- Keeps neighbouring balls apart in a slow steering bearing, so that they do not rub on each other.
- Balls: 12 mm, on a 176 mm circle, centres 9.89° apart. That is 15.17 mm in a straight line, leaving 3.17 mm between their surfaces. The 36 steps leave 4° of the circle free, 6.1 mm, so that the last ball can go in.
- The balls run in two facing grooves, each a pointed arch of two 6.3 mm arcs. Together they make a channel 12.2 mm wide. The spacer slides in the same channel and must not wedge in it.
- It is fed in through a round 14 mm hole, in turn with the balls.
- Load: only the push of one ball on the next. The bearing turns at 90°/s at most, less than a full turn, in grease.
- 36 in each bearing, 14,400 a year.

At 14,400 a year a small mould is justified, and acetal slides well on steel and stands grease. The piece is a short round body with a hollow in each end for a ball.

The hollows have a radius of 6.2 mm, slightly more than the ball's 6, so each ball touches near the middle instead of being gripped by the rim. Each has 0.1 mm of play. The body is 7.4 mm long, far more than the 3.17 mm gap, so it reaches round both balls and they keep it in line. The free 6.1 mm of the circle and the play of all the hollows, 7.2 mm, can gather at one spacer, which then comes free of its balls. There it can lean by about 17°, until its corners touch the grooves. It cannot turn over, as it measures 12.8 mm from corner to corner and the channel only 12.2 mm, and the next ball presses on the rim that leans towards it and sets it straight.

It is 10.6 mm across, which clears the grooves even though it sits on the straight line between two balls. That widest place is the waist, where the mould parts, and both halves taper by 1° from it. A 4 mm hole runs through the middle, where the wall between the balls would be thinnest.

CAD program (CadQuery, mm):

```python
"""Ball spacer."""

import math
import cadquery as cq


def polar(radius, angle, *z):
    return (radius * math.cos(math.radians(angle)), radius * math.sin(math.radians(angle)), *z)


TRACK_D = 176
BALL_D = 12
BALLS = 36
LOADING_GAP = 4  # degrees of the track that stay free, so that the last ball passes its spacers
BALL_STEP = (360 - LOADING_GAP) / BALLS
CUP_D, CUP_L, CUP_BORE, CUP_R, CUP_PLAY, CUP_DRAFT = 10.6, 7.4, 4, 6.2, 0.1, 1  # ball spacer

lean = CUP_L * math.tan(math.radians(CUP_DRAFT))
ball_at = polar(TRACK_D / 2, BALL_STEP / 2)[1] + CUP_R - BALL_D / 2 - CUP_PLAY

balls = cq.Workplane("XY").pushPoints([(0, 0, -ball_at), (0, 0, ball_at)]).sphere(CUP_R)
spacer = (
    cq.Workplane("XZ")
    .polyline([
        (CUP_BORE / 2, -CUP_L / 2),
        ((CUP_D - lean) / 2, -CUP_L / 2),
        (CUP_D / 2, 0),
        ((CUP_D - lean) / 2, CUP_L / 2),
        (CUP_BORE / 2, CUP_L / 2),
    ])
    .close()
    .revolve(360, (0, 0, 0), (0, 1, 0))
    .cut(balls)
)

result = spacer
```
